The lower link of a desktop robot arm, from shoulder to elbow. Yearly need: 2,000.
- Axes: shoulder and elbow parallel, 148 mm apart. Sideways sizes are from the mid-plane.
- Shoulder, driven side: 20 mm disc horn, face at 15.5 mm, four M3 screws on a 14 mm circle, centre screw driven from inside.
- Shoulder, other side: flanged bearing 8 x 14 x 4 mm, flange seated at 15.5 mm.
- Elbow: two flanged bearings 4 x 9 x 4 mm, flanges seated at 15.5 mm each side.
- Forearm: 18 mm wide, between those bearings. It folds toward the front to 25° from this link; its facing edge lies about 6 mm off its own axis line.
- A 5 mm hose and leads run along the link, in clips 11.5 mm wide and 11 high.
- At full stretch a rod's 16.5 mm eye stands 94 mm from the shoulder and 17.8 mm behind the line of axes. It may touch, not cross.
- Loads: 1.2 N m at the horn, 67 N along the link.

Four bearing and horn seats must line up across 31 mm, and a hose needs shelter. A single channel gives both. It is laser-cut from 2 mm 5052-H32, which takes an inner bend radius of one thickness. The seats are reamed in line after bending, so errors of the bend don't reach the axes.

The web lies on the front side and runs only from 14 to 107 mm. It stops 41 mm short of the elbow, which lets the forearm fold in to 25°. The flanges start 0.5 mm clear of the bend where the web is missing.

The flanges taper from an 11 mm radius at the shoulder to 7.5 at the elbow. At 94 mm their free edge is then 9.4 mm behind the axis line, and the rod's eye comes to 9.5, just clear of it.

Stress is low: 1.2 N m on the driven flange, through its screw holes, gives about 9 MPa. A 6.5 mm hole clears the horn's centre screw.

The part in build123d (millimetres):

```python
"""Upper arm. x runs along the web from the shoulder towards the elbow, y from the mid-plane to the driven side, z to the rear from the web's outer face:
the shoulder's axis is at z = 15.5, the elbow's at z = 11."""

import math
from build123d import *

def polar(radius, angle, centre=(0, 0)):
    return centre[0] + radius * math.cos(math.radians(angle)), centre[1] + radius * math.sin(math.radians(angle))


SHEET = 2  # the inner bend radius is one thickness
RELIEF = 0.5  # a free edge stands this far from a bend
LEAD_IN = 0.3
M3_CLOSE = 3.2
PRESS = 0.01  # a bearing in its N7 seat
PIVOT_BEARING = (4, 9, 4, 10.3, 1, 5.6, 7.9)  # F684ZZ
HUB_BEARING = (8, 14, 4, 15.6, 0.8, 9.8, 12.2)  # MF148ZZ
PIVOT_SEAT = PIVOT_BEARING[1] - PRESS
HUB_SEAT = HUB_BEARING[1] - PRESS
SERVO_UP = 10
EAR_T = 2.5
COLLAR_H = 1.6
SPLINE_H = 3.8
SERVO_TIP = SERVO_UP + COLLAR_H + SPLINE_H
HORN_FLOOR = 1.6
HORN_PCD = 14
HORN_HOLES = [polar(HORN_PCD / 2, a) for a in (45, 135, 225, 315)]
HORN_FACE = SERVO_TIP + HORN_FLOOR
HEAD_ROOM = 6.5  # the hole round a horn's centre screw
DECK_W = 60
UPPER_L = 148
CHEEK_Y = DECK_W / 2
UPPER_W = 2 * (CHEEK_Y + EAR_T - HORN_FACE)
UPPER_WEB, UPPER_HUB_H, UPPER_EYE_H, UPPER_HUB_R, UPPER_EYE_R = (14, 107), 15.5, 11, 11, 7.5
UPPER_TAPER = math.degrees(math.asin((UPPER_HUB_H - UPPER_EYE_H) / UPPER_L))
UPPER_HUB = (0, UPPER_HUB_H)
UPPER_EYE = polar(UPPER_L, -UPPER_TAPER, UPPER_HUB)


def outline(*rounds):
    """Straight edges tangent to each round (x, y, radius) in turn, anticlockwise; radius 0 is a corner, a negative one a hollow."""
    ways = []
    for (x0, y0, r0), (x1, y1, r1) in zip(rounds, rounds[1:] + rounds[:1]):
        ways.append(math.degrees(math.atan2(y1 - y0, x1 - x0) - math.asin((r1 - r0) / math.hypot(x1 - x0, y1 - y0))))
    with BuildSketch() as sketch:
        with BuildLine():
            for k, (x, y, r) in enumerate(rounds):
                x1, y1, r1 = rounds[(k + 1) % len(rounds)]
                if r:
                    sweep = (ways[k] - ways[k - 1]) % 360 - 360 * (r < 0)
                    ThreePointArc(*[polar(r, ways[k - 1] - 90 + sweep * part, (x, y)) for part in (0, 0.5, 1)])
                Line(polar(r, ways[k] - 90, (x, y)), polar(r1, ways[k] - 90, (x1, y1)))
        make_face()
    return sketch.sketch


def web_section(width, t, x):
    """A channel's web with its two bends, across x."""
    with BuildSketch(Plane.YZ.offset(x)) as sketch:
        with Locations((0, 3 * t)):
            RectangleRounded(width, 6 * t, 2 * t)
            RectangleRounded(width - 2 * t, 4 * t, t, mode=Mode.SUBTRACT)
        with Locations((0, 2 * t)):
            Rectangle(width, 4 * t, align=(Align.CENTER, Align.MIN), mode=Mode.SUBTRACT)
    return sketch.sketch


def flange_face(width, side):
    """The outer face of a channel's flange at +y or -y; the plane's x is the channel's."""
    return Plane((0, side * width / 2, 0), x_dir=(1, 0, 0), z_dir=(0, side, 0))


def on_flange(place, side):
    return place[0], -side * place[1]


def upper_arm_flange():
    (x0, x1), bend, free = UPPER_WEB, 2 * SHEET, 2 * SHEET + RELIEF
    return outline((x0, bend, 0), (x1, bend, 0), (x1, free, 0), (UPPER_EYE[0], free + UPPER_EYE_R, UPPER_EYE_R), (*UPPER_HUB, UPPER_HUB_R), (x0, free, 0))


with BuildPart() as arm:
    extrude(web_section(UPPER_W, SHEET, UPPER_WEB[0]), UPPER_WEB[1] - UPPER_WEB[0], dir=(1, 0, 0))
    for side in (-1, 1):
        extrude(Plane.XZ.offset(-side * UPPER_W / 2) * upper_arm_flange(), SHEET, dir=(0, -side, 0))
        with Locations(flange_face(UPPER_W, side)):
            with Locations(on_flange(UPPER_EYE, side)):
                CounterSinkHole(PIVOT_SEAT / 2, PIVOT_SEAT / 2 + LEAD_IN, SHEET + 1, 90)
    with Locations(flange_face(UPPER_W, 1)):  # the horn's side
        with Locations(on_flange(UPPER_HUB, 1)):
            Hole(HEAD_ROOM / 2, SHEET + 1)
            with Locations(*HORN_HOLES):
                Hole(M3_CLOSE / 2, SHEET + 1)
    with Locations(flange_face(UPPER_W, -1)):  # the side of the shoulder's bearing
        with Locations(on_flange(UPPER_HUB, -1)):
            CounterSinkHole(HUB_SEAT / 2, HUB_SEAT / 2 + LEAD_IN, SHEET + 1, 90)

result = arm.part
```
